A robot's upper arm swings between two shoulder cheeks. A reducer carries it on one side; this piece on the other.

Datum: the cheek's outer face and the swing axis; angles run from forward to up. The cheek is 10 mm thick and 119 across, with an 86 mm bore and six M4 threads on 100 mm, from 30°. The arm's hub runs 0.8 mm behind it and holds a ball bearing, 65 × 85 × 10, free to slide in the hub. The reducer alone must set the axis.

Twelve lines, a bundle of 16 mm, bend through the middle. A stop dog in the cheek hangs on two M5 at radius 51.5, 289° and 311°. A 3 mm gauge pin passes at radius 50, 120°. A cover needs M3 threads at (±53.5, -4) and (±16, 51). Load across the axis: 400 N, in a crash 17 kN. 1,500 a year.

Even 17 kN gives the tube only 2 × 17,000 / 855 = 40 MPa of shear, so bearing and wiring set the sizes. With a 65 mm bearing I can open the bore to 56 mm and keep a wall of 4.5. The bundle then has room to bend on its way in.

It is round throughout, so I turn it from C45 tube, drill the flange and grind the bearing seat to 65.012 mm, a light press fit. A 70 mm shoulder stops the inner ring: its 0.5 mm chamfer ends the flat at 69 mm, and the ring's own rounded corner reaches to 66.2 mm or more, which leaves 1.4 mm to bear on at best. A 68 mm shoulder would leave only 0.4 mm. At 70 mm it still lies inside the ring's outer edge, at about 71 mm.

The spigot is 85.86 mm in the cheek's 86 bore. That play is deliberate: the axle finds its line from the reducer through the bearing, and only then is it screwed down. A close fit would set two centres against each other. The price is that the flange holds by friction alone: six M4 at about 4 kN each, with a friction of 0.15, hold 3.6 kN. That is ample for 400 N, but a crash of 17 kN can slide the axle 0.07 mm, until the spigot meets the bore. After a crash, slacken the six screws, let the axle find its line again and tighten them.

The flange is 116 mm across, inside the cheek's edge, and 5 mm thick, which gives the cover's M3 screws a full thread. The gauge pin's hole is 4.5 mm, so that the cheek behind it does the locating.

The model, in CadQuery:

```python
"""J2 stub axle, on the arm's cable side, away from the reducer.

z = 0 is the cheek's outer face, and z points outward. x points to the gauge pin, 120° from forward to up,
so the holes' angles in this frame are 120° less than those from forward.
"""

import math
import cadquery as cq


def polar(r, angle):
    return r * math.cos(math.radians(angle)), r * math.sin(math.radians(angle))


J2_HEIGHT = 345
SEAM = 0.8
AXLE_PLAY = 0.14
AXLE_TIGHT = 0.012
AXLE_SHOULDER = 70  # diameter: stops the bearing's inner ring, and stays inside that ring's outer edge
LEAD = 0.5  # lead-in chamfers
BORE_LEAD = 1
CLEAR = {4: 4.5, 5: 5.5}
CHEEK_IN = 52
CHEEK_OUT = 62
SHOULDER_SCREWS = [(way * x, z) for way in (1, -1) for x, z in ((50, 218), (51, 268), (53.5, 341), (16, 396))]
BEARING_BORE, BEARING_WIDTH = 65, 10  # 6813
FLANGE, THICK, PILOT, BORE = 116, 5, 86, 56
CHEEK = CHEEK_OUT - CHEEK_IN
TURN = 120
PCD, COUNT, THREAD, FIRST = 100, 6, 4, 30  # a ring of screws
DOG_R = 51.5
DOG_SCREWS = [polar(DOG_R, 180 + angle) for angle in (11, -11)]
COVER_THREAD = 3

# The cover's pillars stand on the stub axle's flange where that lies under them.
cover_screws = [
    polar(math.hypot(x, z - J2_HEIGHT), math.degrees(math.atan2(z - J2_HEIGHT, x)) - TURN)
    for x, z in SHOULDER_SCREWS
    if math.hypot(x, z - J2_HEIGHT) < FLANGE / 2
]

end = -CHEEK - SEAM - BEARING_WIDTH
seat_r = (BEARING_BORE + AXLE_TIGHT) / 2
shoulder_r = AXLE_SHOULDER / 2
pilot_r = (PILOT - AXLE_PLAY) / 2
flange_r = FLANGE / 2
bore_r = BORE / 2

# (radius, z), each outer edge chamfered
profile = [
    (bore_r + BORE_LEAD, end),
    (seat_r - LEAD, end),
    (seat_r, end + LEAD),
    (seat_r, end + BEARING_WIDTH),
    (shoulder_r - LEAD, end + BEARING_WIDTH),
    (shoulder_r, end + BEARING_WIDTH + LEAD),
    (shoulder_r, 0.5 - CHEEK),
    (pilot_r - LEAD, 0.5 - CHEEK),
    (pilot_r, 0.5 - CHEEK + LEAD),
    (pilot_r, 0),
    (flange_r - LEAD, 0),
    (flange_r, LEAD),
    (flange_r, THICK - LEAD),
    (flange_r - LEAD, THICK),
    (bore_r + BORE_LEAD, THICK),
    (bore_r, THICK - BORE_LEAD),
    (bore_r, end + BORE_LEAD),
]

body = cq.Workplane("XZ").polyline(profile).close().revolve(360, (0, 0, 0), (0, 1, 0))

result = (
    body.faces(">Z").workplane(origin=(0, 0, THICK))
    # fixing screws
    .polarArray(PCD / 2, FIRST, 360, COUNT)
    .hole(CLEAR[THREAD])
    # zero pin
    .pushPoints([(PCD / 2, 0)])
    .hole(CLEAR[THREAD])
    # stop dog screws
    .pushPoints(DOG_SCREWS)
    .hole(CLEAR[5])
    # cover screws
    .pushPoints(cover_screws)
    .hole(COVER_THREAD)
)
```
